- Job: one of two level members that hold an electrical cabinet behind a mast.
- Datum: the machine's middle plane. The mast's two legs are 44.45 mm wide, with their outer sides at 102 mm left and right. The member is fixed to their rear faces.
- At each end it joins an upright whose inner edge stands 296 mm from the middle. The uprights take the cabinet's bolts at 312 mm.
- The cabinet's flat back lies against the rear of members and uprights alike.
- The two members are 373 mm apart in height.
- Load: a 15 kg cabinet with its centre of mass 125 mm behind the members, on a machine that jolts over glazing bars.
- Outdoors, wet. 20 a year.

The cabinet's bolts stand 210 mm outside the mast on each side, and the cabinet pulls backward as well as down. Tilting gives 150 N x 125 mm / 373 mm = 50 N, or 25 N at each end of the upper member.

That pull bends the bar across its thin side, so it sets the thickness. A 31.75 x 6.35 mm flat has a section modulus of 213 mm³ that way. 25 N x 210 mm / 213 mm³ is 25 MPa, which leaves ample reserve for jolts. Downward, the bar stands on edge and hardly works.

Flat bar also leaves a plane rear face for the cabinet, which a tube with round corners would do less well. It is 304, to be welded to the stainless mast and left unpainted. Sawn square at 592 mm, it just fills the space between the uprights and needs no holes.

The model, in CadQuery:

```python
"""Frame rail. z runs along it from its right end to its left, x points up and y forward; the machine's middle plane is at z = 296."""

import cadquery as cq

FRAME_FLAT_W, FRAME_FLAT_H = 31.75, 6.35
FRAME_Y = 312

result = cq.Workplane("XY").rect(FRAME_FLAT_W, FRAME_FLAT_H).extrude(2 * FRAME_Y - FRAME_FLAT_W)
```
